The moving contact of a headlight switch: it joins a feed rail to a tail lamp rail and to one of three lamp contacts. Datum: the spring's axis, x rearward, switch off.

- It lies on an insulating pad, x = -8.3 to 10.8 and 30.8 mm wide, which can be shaped to hold and back it. The spring presses the pad up with 13 N when on.
- A board is above, 2.1 mm over the pad when off. Rails (y = ±8.5) and lamp contacts (y = 0, pitch 9.4 mm, 3.2 mm flats) stand 0.6 mm below the board.
- Each pull moves it 9.4 mm forward. The chosen lamp contact is then at x = 8.4 from the spring.
- When off, the rails end at x = -6, and it must not touch them.
- It must reach the next lamp contact before leaving the last.
- Equal force on all three contacts.
- 15 A to the tail lamps and 15 A to the chosen lamp contact, so 30 A from the feed rail; about 5 A/mm² at most.
- Earthed walls, lower down, from x = -8.6 forward; an unfused 5 mm contact at (6.1, -8.5) when off. Clear both by 0.8 mm.

Equal forces fix the plan. With the lamp contact 8.4 mm behind the spring, two rail contacts must sit 4.2 mm ahead of it. So it is a T: a 6.8 mm wide bar with a dome on each rail, and a 6 mm tongue down the centre. The T leaves the rear corners open and passes the unfused contact by 3 mm.

I stamp it in a progressive die from 0.9 mm brass, which conducts, forms well and slides on copper. Domes are 1.2 mm high with 45 degree sides and rounded tips; with the sheet they fill the 2.1 mm between pad and board, and when off the bar stays 0.6 mm below the rails. The bar has a 1.8 mm hole, and beside it 5.0 x 0.9 = 4.5 mm² remains, so the tail lamps' 15 A gives 3.3 A/mm². But from the feed rail's dome to the tongue the bar carries both circuits, and this sets the thickness: 30 A through 6.8 x 0.9 = 6.1 mm² is 4.9 A/mm², where 0.6 mm brass would have 7.4 A/mm², about half over the limit.

The tongue rises at 25 degrees to the domes' height and runs level as a skid, 6.6 mm on its flat. The gap between lamp contacts is 9.4 - 3.2 = 6.2 mm, so they overlap by 0.4 mm. Its end turns down to ride over the next contact. Two ears, 3 mm wide, bend down into notches in the pad. I ask the pad's designer to back the skid with a block 1.2 mm high, 0.3 mm lower than 0.6 mm brass would need.

The part in FreeCAD (millimetres):

```python
"""Bridge."""

import FreeCAD as App
import Part
from FreeCAD import Vector
import math

STEP = 9.4
ROW_Y = 8.5
T = 1
EDGE_R = 0.5
LEAD = 12.6  # from the lamp contact forward to the domes on the rails
DOMES = [(-LEAD / 3, ROW_Y), (-LEAD / 3, -ROW_Y)]  # about the spring, so that each of the three contacts takes a third
BRIDGE_T, BRIDGE_R, BRIDGE_RIM, BRIDGE_HOLE = 0.9, 0.5, 3.4, 1.8  # the bar carries 30 A from the feed rail's dome to the tongue
DOME_D, DOME_H = 1.2, 1.2  # with the sheet, 2.1 from the pad to the board
SKID_X, SKID_L, SKID_W = 3.8, 7, 6  # the skid reaches the next lamp contact before it leaves the last
SKID_ANGLE, SKID_TAIL = 25, 0.8
EAR_W = 3
EAR_Y = 13.9
EAR_DROP = 1.4


def about_u(half):
    """A shape that is symmetric about its first axis."""
    return half + [(u, -v, *r) for u, v, *r in reversed(half)]


def about_v(half):
    """A shape that is symmetric about its second axis."""
    return [(-u, v, *r) for u, v, *r in reversed(half)] + half


def face(corners, placement):
    """A sketch of the face inside the corners."""
    points = [Vector(c[0], c[1], 0) for c in corners]
    bends = []
    for i, (point, corner) in enumerate(zip(points, corners)):
        radius = sum(corner[2:])
        before = (point - points[i - 1]).normalize()
        after = (points[(i + 1) % len(points)] - point).normalize()
        half_turn = before.getAngle(after) / 2
        reach = radius * math.tan(half_turn)
        middle = point + (after - before).normalize() * (radius / math.cos(half_turn) - radius)
        bends.append((radius, point - before * reach, middle, point + after * reach))
    edges = []
    for i, (radius, start, middle, end) in enumerate(bends):
        edges.append(Part.makeLine(bends[i - 1][3], start))
        if radius:
            edges.append(Part.Arc(start, middle, end).toShape())
    sketch = Part.Face(Part.Wire(edges))
    sketch.Placement = placement
    return sketch


def bent(corners, thickness, placement):
    """A sketch of bent sheet, from the corners of its middle line with their inner radii."""
    points = [Vector(c[0], c[1], 0) for c in corners]
    ways = [(b - a).normalize() for a, b in zip(points, points[1:])]
    left, right = [], []
    for point, before, after, corner in zip(points, ways[:1] + ways, ways + ways[-1:], corners):
        across = Vector(-before.y - after.y, before.x + after.x, 0) * (thickness / 2 / (1 + before.dot(after)))
        radii = (0, 0)
        if len(corner) > 2:
            radii = (corner[2], corner[2] + thickness)
            if before.cross(after).z < 0:
                radii = radii[::-1]
        left.append((point.x + across.x, point.y + across.y, radii[0]))
        right.append((point.x - across.x, point.y - across.y, radii[1]))
    return face(left + right[::-1], placement)


BRIDGE_SECTION = about_v([(EAR_Y - BRIDGE_T / 2, BRIDGE_T / 2, BRIDGE_R), (EAR_Y - BRIDGE_T / 2, -EAR_DROP)])
SKID_SLOPE, SKID_Z = math.tan(math.radians(SKID_ANGLE)), BRIDGE_T / 2 + DOME_H
SKID_SECTION = [(-LEAD / 3 + BRIDGE_RIM, BRIDGE_T / 2), (SKID_X - DOME_H / SKID_SLOPE, BRIDGE_T / 2, BRIDGE_R), (SKID_X, SKID_Z, BRIDGE_R),
                (SKID_X + SKID_L, SKID_Z, BRIDGE_R), (SKID_X + SKID_L + SKID_TAIL, SKID_Z - SKID_TAIL * SKID_SLOPE)]


def bridge_outline(ear_y, tongue_x):
    """A bar for the two rails and a tongue for the lamp contacts; the T keeps clear of the unfused contact."""
    x, y, rim = DOMES[0][0], ROW_Y + BRIDGE_RIM, BRIDGE_RIM
    return about_u([(x - rim, y, 1), (x - EAR_W / 2, y, 0.3), (x - EAR_W / 2, ear_y), (x + EAR_W / 2, ear_y), (x + EAR_W / 2, y, 0.3),
                    (x + rim, y, 1), (x + rim, SKID_W / 2, EDGE_R), (tongue_x, SKID_W / 2)])


def domes(z):
    """The cones of the two domes, standing at a height."""
    return [Part.makeCone(DOME_D / 2 + DOME_H, DOME_D / 2, DOME_H, Vector(x, y, z)) for x, y in DOMES]


across_x = App.Placement(Vector(-2 * STEP, 0, 0), App.Rotation(Vector(1, 1, 1), 120))
across_y = App.Placement(Vector(0, SKID_W / 2, 0), App.Rotation(Vector(1, 0, 0), 90))
across_z = App.Placement(Vector(0, 0, -STEP), App.Rotation())

sheet = bent(BRIDGE_SECTION, BRIDGE_T, across_x).extrude(Vector(4 * STEP, 0, 0))
outline = face(bridge_outline(EAR_Y + T, 0), across_z).extrude(Vector(0, 0, 2 * STEP))
skid = bent(SKID_SECTION, BRIDGE_T, across_y).extrude(Vector(0, -SKID_W, 0))

bridge = sheet.common(outline)
bridge = bridge.cut(Part.makeCylinder(BRIDGE_HOLE / 2, BRIDGE_T, Vector(DOMES[0][0], 0, 0)))
bridge = bridge.fuse(domes(BRIDGE_T)).cut(domes(0)).removeSplitter()
rims = [e for e in bridge.Edges if e.CenterOfMass.z > BRIDGE_T + DOME_H - 0.01]
bridge = bridge.makeFillet(BRIDGE_R, rims)
bridge = bridge.fuse(skid).removeSplitter()

result = bridge
Part.show(result)
```
